- Carries and shields the underside of a small infrared receiver board at the top of a robot's mast.
- Board: 37.4 x 20 x 1.6 mm. On its centre line, 10.2 mm from one end, is a 3.2 mm hole; 6.5 mm to each side of that is a 2.0 mm hole. Chip parts under it stand up to 1.3 mm high.
- A plug leaves over the board's other end, lying on its top face, so nothing may stand above the board there.
- The tray rests on a flat bar 12 mm wide, and one M3 screw goes through board, tray and bar.
- The board must stay in place while pupils handle it without that screw.
- Knocks of 5 N. 3,000 a year.

Moulded in ABS, the tray is 40 x 22.6 mm with 1.1 mm walls that end level with the board's top, so the plug passes over. The board rests on two cross bars and a boss round the screw, 1.6 mm above the floor, which clears the chip parts. Two 1.8 mm pegs in its small holes keep it from turning.

Two catches hold it without the screw. Each overlaps the board's edge by 0.5 mm and has a ramp, so the board snaps in from above. A wall this low is too stiff to bend by itself, so slots beside each catch run on into the floor, and a tongue of floor bends with it. That strains the 1.4 mm floor by roughly 1.5 %, which ABS stands.

A window through the floor under each catch lets the mould form its underside without slides.

The model, in build123d:

```python
"""Receiver tray. A tab stands free in each side wall, and its catch snaps over the board's edge."""

import math
from build123d import *

ON_BASE = (Align.CENTER, Align.CENTER, Align.MIN)
DRAFT = 1
LEAD_IN = 0.3
M3_CLEAR = 3.2
TRAY_TOP, TRAY_END, TRAY_W, TRAY_H, TRAY_FLOOR, TRAY_SEAT, TRAY_WALL = -11.5, 28.5, 22.6, 4.6, 1.4, 3, 1.1
TRAY_PEG_Y, TRAY_PEG_D, TRAY_PLAY = 6.5, 1.8, 0.2
TAB_X, TAB_L, TAB_PROUD, TAB_NOTCH, TAB_ROOT = 8, 6.2, 0.4, 1.8, 4.5
CATCH_L, CATCH_GRIP, CATCH_H, CATCH_WINDOW, SHUT_OFF = 3, 0.5, 1.3, 2.2, 3
PCB_T = 1.6


def panel(x0, x1, y0, y1, z, radius=0):
    """A level rectangle at height z."""
    with BuildSketch(Plane.XY.offset(z)) as sketch:
        with Locations(((x0 + x1) / 2, (y0 + y1) / 2)):
            if radius:
                RectangleRounded(x1 - x0, y1 - y0, radius)
            else:
                Rectangle(x1 - x0, y1 - y0)
    return sketch.sketch


def discs(centres, diameter, z):
    with BuildSketch(Plane.XY.offset(z)) as sketch:
        with Locations(*centres):
            Circle(diameter / 2)
    return sketch.sketch


CATCH_Y, CATCH_Z = TRAY_W / 2 - TRAY_WALL, TRAY_SEAT + PCB_T + TRAY_PLAY


def catch_windows():
    """A window through the tray's floor under each catch, up to the catch's underside"""
    lean = CATCH_Z * math.tan(math.radians(SHUT_OFF))
    with BuildPart() as windows:
        extrude(panel(TAB_X - CATCH_L / 2 - lean, TAB_X + CATCH_L / 2 + lean, CATCH_Y + lean - CATCH_WINDOW, CATCH_Y + lean, 0), CATCH_Z, taper=SHUT_OFF)
        mirror(about=Plane.XZ)
    return windows.part


outside, tip = TRAY_W / 2 + TAB_PROUD, CATCH_Y - TRAY_PLAY - CATCH_GRIP
with BuildPart() as tray:
    extrude(panel(TRAY_TOP, TRAY_END, -TRAY_W / 2, TRAY_W / 2, 0, radius=0.6), TRAY_H, taper=DRAFT)
    extrude(panel(TAB_X - TAB_L / 2 - 1, TAB_X + TAB_L / 2 + 1, -outside, outside, 0), TRAY_H, taper=DRAFT)
    extrude(panel(TRAY_TOP + TRAY_WALL, TRAY_END - TRAY_WALL, -CATCH_Y, CATCH_Y, TRAY_H), TRAY_FLOOR - TRAY_H, taper=DRAFT, mode=Mode.SUBTRACT)
    with Locations((0, 0, TRAY_FLOOR)):  # seats of the board
        Cylinder(3, TRAY_SEAT - TRAY_FLOOR, align=ON_BASE)
    with Locations((0, 0, TRAY_FLOOR), (2 * TAB_X, 0, TRAY_FLOOR)):
        Box(TRAY_PEG_D + 0.4, TRAY_W - 1, TRAY_SEAT - TRAY_FLOOR, align=ON_BASE)
    extrude(discs([(0, -TRAY_PEG_Y), (0, TRAY_PEG_Y)], TRAY_PEG_D, TRAY_SEAT), PCB_T + 0.8)
    chamfer(tray.edges().group_by(Axis.Z)[-1], LEAD_IN)
    with BuildSketch():  # notches that free the tabs; they run on into the floor, which so bends with them
        with Locations(*[(TAB_X + way * (TAB_L + TAB_NOTCH) / 2, TAB_ROOT) for way in (-1, 1)]):
            Rectangle(TAB_NOTCH, TRAY_W / 2, align=(Align.CENTER, Align.MIN))
        mirror(about=Plane.XZ)
    extrude(amount=TRAY_H + 1, taper=-DRAFT, mode=Mode.SUBTRACT)
    with BuildSketch(Plane.YZ.offset(TAB_X)):  # catches, with a ramp that leads the board in
        back, top = outside - 0.2, CATCH_Z + CATCH_H
        Polygon((CATCH_Y, TRAY_H), (back, TRAY_H), (back - 0.1, top), (CATCH_Y + 0.1, top), (tip, CATCH_Z + 0.3), (tip, CATCH_Z), (CATCH_Y, CATCH_Z), align=None)
        mirror(about=Plane.YZ)
    extrude(amount=CATCH_L / 2, both=True)
    add(catch_windows(), mode=Mode.SUBTRACT)
    Hole(M3_CLEAR / 2, 2 * TRAY_H)

result = tray.part
```
